Two plastic rings turn freely on a model yacht's 6 mm carbon mast: the boom's fork, whose lower face is 30 mm above the sheer, and below it the ring of the line that holds the boom down, whose upper face is at 21 mm. Each has a bore of 6.3 mm and an outside of 9.5. Something fixed to the mast must keep them apart, with about 0.2 mm of play at each, while the line draws them toward each other with up to about 10 N. Expect spray and salt, and 60 boats a year.

The gap is 9 mm, so a sleeve 8.6 mm high leaves 0.2 mm at each ring. Both rings press on it from opposite sides. Most of the load therefore passes straight through the sleeve, and the glue on the mast carries only the difference.

I turn it from 6061 bar. A plain bush is quick on the lathe, its faces come out square to the bore, and anodised aluminium gives the plastic rings a smooth, hard face in salt water.

The bore is 6.1 mm, which leaves a thin film of glue round the 6 mm mast. The outside is 8 mm: wide enough to overlap the rings' 6.3 mm bores, and inside their 9.5 mm, so it can't catch a line. All edges have a 0.3 mm chamfer.

The part in build123d (millimetres):

```python
"""Mast collar. Its lower face lies at z = 0, which is 21.2 mm above the sheer on the boat."""

from build123d import *

BOND = 0.1
BUSH_CHAMFER = 0.3
MAST_D = 6
VANG_Z = 16
VANG_H = 10
GOOSE_Z = 36
GOOSE_H = 12
COLLAR_D = 8
RING_PLAY = 0.2
COLLAR_Z = VANG_Z + VANG_H / 2 + RING_PLAY
COLLAR_H = GOOSE_Z - GOOSE_H / 2 - RING_PLAY - COLLAR_Z


def bush_profile(outside, bore, length, chamfer=BUSH_CHAMFER):
    r, b = outside / 2, bore / 2
    return [(b + chamfer, 0), (r - chamfer, 0), (r, chamfer), (r, length - chamfer), (r - chamfer, length), (b + chamfer, length), (b, length - chamfer), (b, chamfer)]


profile = bush_profile(COLLAR_D, MAST_D + BOND, COLLAR_H)

with BuildPart() as part:
    with BuildSketch(Plane.XZ):
        Polygon(*profile, align=None)
    revolve(axis=Axis.Z)

result = part.part
```
